An encoder reads the tail of a ball screw at the back of a servo actuator. Please design the plate that carries it, centres it on the shaft and seals the cap that covers it.

Datum: the bearing housing's rear face, z rearward, on the shaft's axis.
- Housing: 73 mm bore; four M3 threads on an 80 mm circle, at 45 degrees. Its joints are set with anaerobic sealant.
- Shaft: a nut, 21 across flats, ends at z = -4. An M14 thread runs on to z = -2, then an 8 mm tail.
- Encoder: hollow, 48 across, 100 g, on two M3 screws 58 mm apart; its seat is at z = 6.
- Cap: slides over the plate with a 92 mm bore, 6.5 deep. An O-ring, 88 × 2, must seal against that bore.

There is no load but the encoder's own. Oil mist inside, water and spatter outside. 120 a year.

Everything but the screw holes is round, so the plate is turned from 6061-T6. A spigot of 72.9 mm, 3 mm long, centres it in the housing and ends 1 mm behind the nut. The 15 mm bore passes the end of the M14 thread, which reaches into the spigot.

The rim is 91.9 mm across and 6 mm thick, so it guides the cap. Its groove is 2.5 mm wide with a floor of 88.7 mm. That leaves 1.65 mm for the 2 mm cord, a squeeze of 17%. The sealant between plate and housing shuts the way round the ring, under the plate and up its screw holes. The four M3 holes fit between spigot and groove, with 2.6 mm left outside them. The encoder's M3 threads go through plate and spigot, 9 mm deep.

The model, in OpenSCAD:

```openscad
// Encoder plate. The housing's rear face, the brief's datum, is at z = 185 here (CAP_AT); z points rearward.

$fn = 192;

LEAD_IN = 0.5;  // chamfer on the spigot's front edge and the rim's rear edge
PILOT_PLAY = 0.1;
CLEARANCE_M3 = 3.4;
CAP_AT = 185;
CAP_BORE = 92;
REAR_PILOT = 73;
PILOT_L = 3;
ENCODER_PLATE_T = 6;
ENCODER_PLATE_CIRCLE = 80;
ENCODER_PITCH = 58;
SHAFT_WAY = 15;
SEAL_GROOVE_D = 88.7;
SEAL_GROOVE_W = 2.5;
SIDES = [1, -1];
eps = 0.01;

ENCODER_AT = CAP_AT + ENCODER_PLATE_T;
SEAL_AT = CAP_AT + ENCODER_PLATE_T / 2;

rim = (CAP_BORE - PILOT_PLAY) / 2;
spigot = (REAR_PILOT - PILOT_PLAY) / 2;
groove = [SEAL_AT - SEAL_GROOVE_W / 2, SEAL_AT + SEAL_GROOVE_W / 2];

// A through hole whose mouth lies at the origin, going down along -z.
module hole(d, depth) {
    translate([0, 0, -depth - eps])
        cylinder(d = d, h = depth + 2 * eps);
}

module blank() {
    rotate_extrude()
        polygon([
            [SHAFT_WAY / 2, CAP_AT - PILOT_L],
            [spigot - LEAD_IN, CAP_AT - PILOT_L],
            [spigot, CAP_AT - PILOT_L + LEAD_IN],
            [spigot, CAP_AT],
            [rim, CAP_AT],
            [rim, groove[0]],
            [SEAL_GROOVE_D / 2, groove[0]],
            [SEAL_GROOVE_D / 2, groove[1]],
            [rim, groove[1]],
            [rim, ENCODER_AT - LEAD_IN],
            [rim - LEAD_IN, ENCODER_AT],
            [SHAFT_WAY / 2, ENCODER_AT]
        ]);
}

module plate() {
    difference() {
        blank();

        for (k = [0 : 3])
            rotate([0, 0, 45 + 90 * k])
                translate([ENCODER_PLATE_CIRCLE / 2, 0, ENCODER_AT])
                    hole(CLEARANCE_M3, ENCODER_PLATE_T);

        for (s = SIDES)
            translate([s * ENCODER_PITCH / 2, 0, ENCODER_AT])
                hole(3, ENCODER_PLATE_T + PILOT_L);
    }
}

plate();
```
